We need the cover that closes the front of a small quadcopter's belly and aims its downward camera. Datum: midway between the rotors, z from the ground, nose toward -y.

It fits against a flange at z 26, which has four 1.15 mm pilot holes at (±17.3, -32) and (±17.3, -18), 4.5 mm deep, for 1.4 x 5 mm thread-forming screws with 2.7 mm heads. Its skin continues the belly's: half width 22 mm at z 26, leaning in by 8° toward the bottom at z 19.3. The front lies at y -38.6 at z 26, and the fixed belly begins at y 10.6.

The camera weighs 0.4 g and is 8.4 mm square with one corner, the one toward +x and +y, cut by 1.4 mm. Its body starts at z 22.5, at (0, -28); a 5.1 mm lens reaches 3 mm below that. It must sit square to the airframe. A battery 32.8 mm wide passes behind y -14, with its underside at z 20.5.

Electronics above need air. Dry use; 100,000 a year.

The belly's bottom and the battery leave only 1.2 mm between them, so the floor is 1.0 mm thick: its top lies at z 20.3 and the battery's underside at 20.5. The cover is a shallow ABS tub, injection moulded and open at the rear, where the battery runs on into the fixed belly. A 0.15 mm gap at that joint lets the two skins meet without forcing.

Four towers rise to the flange, each with a deep well from below. The screw heads seat at z 24.9, out of sight, with 1.1 mm of plastic above them. The towers are joined to the side walls.

The camera drops into a pocket with the same cut corner and 0.06 mm of play a side, so it can go in only one way and sits square. Nothing in the pocket holds it down, so it must be glued in by its rim to stay there. Its lens looks through a 5.3 mm hole and ends 0.2 mm above the outside of the floor, so it doesn't stand out.

Six slots, 11 x 1.4 mm, let in air beside the camera.

The part in FreeCAD (millimetres):

```python
"""Belly cover."""

import math
import FreeCAD as App
import Part
from FreeCAD import Vector

WALL = 1.1
THIN = 1.0
DRAFT = 1.0
DECK = 32.2
BELLY_Z = 19.3
SMALL = 1.4
BELLY_FRONT, BELLY_REAR, BELLY_HALF, BELLY_LEAN = -39.5, 52, 22.9, 8
COVER_END, COVER_TOP = 10.6, 26
BELLY_FLOOR = BELLY_Z + THIN
COVER_SCREWS = [(side * 17.3, y) for y in (-32, -18) for side in (1, -1)]
FLOW_Y, FLOW_HALF, FLOW_Z = -28, 4.2, BELLY_FLOOR + 2.2


def tan(angle):
    return math.tan(math.radians(angle))


def peg(d, z0, z1, at=(0, 0), draft=DRAFT):
    """A round boss or core pin that is d across at z0 and narrows toward z1."""
    base = Vector(*at, z0)
    if not draft:
        return Part.makeCylinder(d / 2, z1 - z0, base)
    return Part.makeCone(d / 2, d / 2 - (z1 - z0) * tan(draft), z1 - z0, base)


def outline(points):
    """A closed polygon."""
    corners = [Vector(*p) for p in points]
    return Part.makePolygon(corners + corners[:1])


def oblong(x0, x1, y0, y1, z=0):
    return outline([(x0, y0, z), (x1, y0, z), (x1, y1, z), (x0, y1, z)])


def rib(x0, x1, y0, y1, z0, z1, draft=DRAFT):
    """A rib, pad or pocket that has its full size at z0 and narrows toward z1."""
    x0, x1, y0, y1, less = min(x0, x1), max(x0, x1), min(y0, y1), max(y0, y1), abs(z1 - z0) * tan(draft)
    return Part.makeLoft([oblong(x0, x1, y0, y1, z0), oblong(x0 + less, x1 - less, y0 + less, y1 - less, z1)], True, True)


def drafted(plan, z0, z1, inset=0, draft=DRAFT):
    """A wall on plan(inset), which leans in from z0 to z1."""
    low = plan(inset).translated(Vector(0, 0, z0))
    high = plan(inset + abs(z1 - z0) * tan(draft)).translated(Vector(0, 0, z1))
    return Part.makeLoft([low, high], True, True)


def keyed(half):
    """The plan of a square with one corner cut off, which fits its pocket one way only."""
    def plan(inset):
        h, cut = half - inset, 1.4 - inset * (2 - math.sqrt(2))
        return outline([(-h, -h, 0), (h, -h, 0), (h, h - cut, 0), (h - cut, h, 0), (-h, h, 0)])

    return plan


def across(points, x0, x1):
    """A side profile (y, z) run from x0 to x1."""
    return Part.Face(outline([(x0, y, z) for y, z in points])).extrude(Vector(x1 - x0, 0, 0))


def belly(inset):
    rim = DECK + 2 * WALL
    low = BELLY_Z + inset
    more = (rim - DECK) * tan(BELLY_LEAN) - inset
    # the corner cones stand on fixed axes, and the leaning walls run between them
    r_rim = 5 + more
    r_low = r_rim - (rim - low) * tan(BELLY_LEAN)
    x, y0, y1 = BELLY_HALF - 5, BELLY_FRONT + 5, BELLY_REAR - 5
    lengthwise = across([(y0 - r_low, low), (y1 + r_low, low), (y1 + r_rim, rim), (y0 - r_rim, rim)], -x, x)
    profile = outline([(-x - r_low, y0, low), (x + r_low, y0, low), (x + r_rim, y0, rim), (-x - r_rim, y0, rim)])
    crosswise = Part.Face(profile).extrude(Vector(0, y1 - y0, 0))
    corners = []
    for i, (cx, cy) in enumerate([(x, y1), (-x, y1), (-x, y0), (x, y0)]):
        base = Vector(cx, cy, low)
        cone = Part.makeCone(r_low, r_rim, rim - low, base, Vector(0, 0, 1), 90)
        corners.append(cone.rotated(base, Vector(0, 0, 1), 90 * i))
    tub = lengthwise.multiFuse([crosswise] + corners).removeSplitter()
    return tub.makeFillet(2.5 - inset, [e for e in tub.Edges if e.BoundBox.ZMax < low + 0.01])


def cover_zone(gap=0):
    """What the belly cover takes of the belly."""
    return across([(COVER_END - gap + 0.5, COVER_TOP - 10), (COVER_END - gap, COVER_TOP), (BELLY_FRONT - 2, COVER_TOP), (BELLY_FRONT - 2, COVER_TOP - 10)], -26, 26)


def slot(x, y, length, width, z, height):
    """A round-ended slot along y."""
    r, s = width / 2, (length - width) / 2
    wire = Part.Wire([
        Part.LineSegment(Vector(x + r, y - s, z), Vector(x + r, y + s, z)).toShape(),
        Part.Arc(Vector(x + r, y + s, z), Vector(x, y + s + r, z), Vector(x - r, y + s, z)).toShape(),
        Part.LineSegment(Vector(x - r, y + s, z), Vector(x - r, y - s, z)).toShape(),
        Part.Arc(Vector(x - r, y - s, z), Vector(x, y - s - r, z), Vector(x + r, y - s, z)).toShape(),
    ])
    return Part.Face(wire).extrude(Vector(0, 0, height))


floor = BELLY_FLOOR
room = belly(THIN)
room = room.cut([peg(5.7, BELLY_Z, COVER_TOP + 1, at, 0.7) for at in COVER_SCREWS])  # sunk towers
room = room.cut([rib(x, math.copysign(24, x), y - 2.2, y + 2.2, BELLY_Z, COVER_TOP + 1, 0.7) for x, y in COVER_SCREWS])

cover = belly(0).cut(room).common(cover_zone(0.15))
cover = cover.cut([hole for at in COVER_SCREWS for hole in (peg(3.2, BELLY_Z - 0.1, COVER_TOP - WALL, at, 0.7), peg(SMALL + 0.2, COVER_TOP - WALL, COVER_TOP, at, 0))])

# a keyed pocket squares the flow camera to the airframe
flow = Vector(0, FLOW_Y, 0)
cover = cover.fuse(drafted(keyed(FLOW_HALF), floor, FLOW_Z + 1.5, -1.1).translated(flow)).removeSplitter()
for pocket in (
    drafted(keyed(FLOW_HALF), FLOW_Z, FLOW_Z + 2, -0.06, -DRAFT),
    drafted(keyed(FLOW_HALF), floor, FLOW_Z, 0.6, -DRAFT),
    peg(5.3, BELLY_Z, floor, draft=0),
):
    cover = cover.cut(pocket.translated(flow))

# cooling slots
cover = cover.cut([slot(x + dx, FLOW_Y, 11, 1.4, BELLY_Z, THIN) for x in (9.5, -9.5) for dx in (-3, 0, 3)])

result = cover.removeSplitter()
Part.show(result)
```
